This piece holds the headlamp and its lens in the nose of a small drone and fills the opening round them. Datum: the lamp's axis, and a plane across it where two ribs of the hull, from 9.3 mm out on either side, back the piece.
- Opening: an oval of 23.8 x 16.4 mm, split along its long axis between two shells that close on the piece.
- The hull's nose is 6.5 mm ahead of the plane at the middle and curves back; 12.9 mm out, the wall's inner face is only 0.9 mm ahead.
- Lens: flange 11 mm across, 1.6 mm high at its middle, with an 8.3 mm spigot 1.2 mm long behind. It is cemented in from the front and should be safe from scratches.
- Lamp: 3 mm, with a 3.8 mm flange that seats on the plane from behind; its tip is 4.2 mm ahead.
- Needed: 100,000 a year.

The two shells can trap the piece, so it needs no fastener. I make it an ABS moulding, an oval of 23.6 x 16.2 mm at the back, which leaves 0.1 mm all round. Two ears, 4 mm wide, reach out to 12.9 mm behind the hull's wall and stop it from coming out forward; the ribs stop it from going back. The ears slope from 2 mm down to 0.7 mm because the wall curves back toward them.

The body is 6.8 mm long and stands 0.3 mm proud of the nose. A dish 2.2 mm deep leads down to the lens seat, so the 1.6 mm lens stays 0.6 mm below the rim. Behind the seat a cone opens from the lamp's bore to the lens and acts as its reflector, though a weak one in dark plastic. The bore is 3.2 mm wide and 1.8 mm long, enough to hold the lamp straight while the glue sets. The rest is cored out from behind to keep the walls thin, mostly 1 mm or a little more. They are not quite even: above and below the lens, where the dish is steep, its wall is only 0.5 mm thick. It is under 3 mm long there and joins thicker wall on either side, so it still fills, and it carries only the lens and the lamp.

CAD program (CadQuery, mm):

```python
"""Nose bezel."""

import math
import cadquery as cq

WALL = 1
DRAFT = 1.5
PLAY = 0.1
FIT = 0.2
BEZEL_A = 11.8
BEZEL_B = 8.1
BEZEL_L = 6.8
BEZEL_RIM = 1.3
DISH_DEPTH = 2.2
BEZEL_EAR_X, BEZEL_EAR_W, BEZEL_EAR_H = 12.9, 4, (0.7, 2)
LENS_D = 11
LENS_T = 1
LENS_SPIGOT_D = 8.5
LENS_SPIGOT_L = 1.2
LED_D = 3
LED_SEAT_L = 1.8


def tan(degrees):
    return math.tan(math.radians(degrees))


def oval_loft(lower, upper):
    """A loft between two ovals, each given as (a, b, z)."""
    (a0, b0, z0), (a1, b1, z1) = lower, upper
    return (
        cq.Workplane("XY", origin=(0, 0, z0))
        .ellipse(a0, b0)
        .workplane(offset=z1 - z0)
        .ellipse(a1, b1)
        .loft()
    )


def turned(*points):
    """A profile of (radius, z) revolved about z."""
    return cq.Workplane("XZ").polyline(points).close().revolve(360, (0, 0, 0), (0, 1, 0))


LENS_Z = BEZEL_L - DISH_DEPTH


def bezel_hollow():
    """The bezel is cored out from behind, round the lamp's reflector."""
    lean, rim_z = BEZEL_L * tan(DRAFT), BEZEL_L - 1.1
    seat_r, under_z = LENS_SPIGOT_D / 2 + WALL, LENS_Z - LENS_SPIGOT_L - PLAY - WALL
    dish = oval_loft(
        (seat_r + 0.6, seat_r + 0.55, LENS_Z - 1.4),
        (BEZEL_A - BEZEL_RIM, BEZEL_B - BEZEL_RIM, rim_z),
    )
    reflector = turned(
        (0, 0),
        (LED_D / 2 + 1.2, 0),
        (LED_D / 2 + 1.25, LED_SEAT_L - 0.5),
        (LENS_SPIGOT_D / 2 - 0.5, under_z),
        (seat_r, under_z),
        (seat_r + 0.05, LENS_Z),
        (0, LENS_Z),
    )
    return (
        oval_loft(
            (BEZEL_A - WALL, BEZEL_B - WALL, 0),
            (BEZEL_A - WALL - lean, BEZEL_B - WALL - lean, rim_z),
        )
        .cut(dish)
        .cut(reflector)
    )


def make_nose_bezel():
    lean, land_r = BEZEL_L * tan(DRAFT), LENS_D / 2 + 0.2
    bore_r, floor_z = (LED_D + FIT) / 2, LENS_Z - LENS_SPIGOT_L - PLAY
    # lies behind the hull's wall
    ear = (
        cq.Workplane("XZ")
        .polyline([
            (BEZEL_A - 0.7, 0),
            (BEZEL_EAR_X, 0),
            (BEZEL_EAR_X, BEZEL_EAR_H[0]),
            (BEZEL_A - 0.3, BEZEL_EAR_H[1]),
            (BEZEL_A - 0.7, BEZEL_EAR_H[1]),
        ])
        .close()
        .extrude(BEZEL_EAR_W / 2, both=True)
    )
    dish = oval_loft(
        (land_r + 0.05, land_r, LENS_Z),
        (BEZEL_A - BEZEL_RIM, BEZEL_B - BEZEL_RIM, BEZEL_L),
    )
    # lamp bore, reflector and lens seat
    bore = turned(
        (0, 0),
        (bore_r + PLAY, 0),
        (bore_r, PLAY),
        (bore_r, LED_SEAT_L),
        (LENS_SPIGOT_D / 2 - LENS_T, floor_z),
        (LENS_SPIGOT_D / 2, floor_z),
        (LENS_SPIGOT_D / 2, LENS_Z),
        (0, LENS_Z),
    )
    return (
        oval_loft((BEZEL_A, BEZEL_B, 0), (BEZEL_A - lean, BEZEL_B - lean, BEZEL_L))
        .faces(">Z")
        .edges()
        .fillet(0.4)
        .union(ear)
        .union(ear.mirror("YZ"))
        .cut(dish)
        .cut(bezel_hollow())
        .cut(bore)
    )


result = make_nose_bezel()
```
